- Connects a water-cooled copper torch core to a hose with a union nut. One carries water in, the other water out, and one of them also the welding current.
- Datum: the core's outer face.
- Core: hole 4 mm across and 4 mm deep, over a 3 mm waterway. The joint is brazed.
- An insulating block with 5.1 mm holes covers the first 21 mm outside the core.
- Beyond it a union nut M5 must go on, with 5 mm of thread; its tail seals face to face against the nipple's end.
- Water at 3.5 bar, at least 0.3 L/min; current 200 A at 60 percent duty.
- Hoses are renewed in the field, the nipple is not.
- 400 a year.

Everything here is round, so it is turned from brass bar, which brazes well to copper and takes a clean M5 thread.

The foot is 3.9 mm across and 4 mm long, which leaves a 0.05 mm gap all round for the silver braze. Its shoulder seats on the core's face. The body is 5 mm across and reaches 27.5 mm out, so that 6.5 mm stands clear of the block, of which 6 mm is threaded for the nut.

The 2.5 mm bore is a compromise between water and current. It leaves 14.7 mm² of brass in the body, where 200 A makes about 5 W. At 0.3 L/min the water warms by less than half a degree from that. The end face is left flat, with only its outer edge chamfered, because it seals the water and passes the current.

CAD program (build123d, mm):

```python
"""Nipple."""

import functools
from build123d import *

def half_section(*points):
    """The (radius, z) profile of a turned piece."""
    with BuildSketch(Plane.XZ) as section:
        Polygon(*points, align=None)
    return section.sketch


NIPPLE_DEPTH = 4
NIPPLE_L = 31.5
NIPPLE_BORE = 2.5
NIPPLE_FOOT_D = 3.9


@functools.cache
def make_nipple():
    """Along z from the foot's inner end; the core's outer face, the datum, lies at z = NIPPLE_DEPTH.
    Stands out of the insulating block and takes a union nut M5. The faces that the nut draws together seal the water and carry the current"""
    with BuildPart() as nipple:
        revolve(half_section((NIPPLE_BORE / 2, 0), (NIPPLE_FOOT_D / 2, 0), (NIPPLE_FOOT_D / 2, NIPPLE_DEPTH), (2.5, NIPPLE_DEPTH), (2.5, NIPPLE_L - 0.5),
                             (2, NIPPLE_L), (NIPPLE_BORE / 2, NIPPLE_L)))
    return nipple.part


result = make_nipple()
```
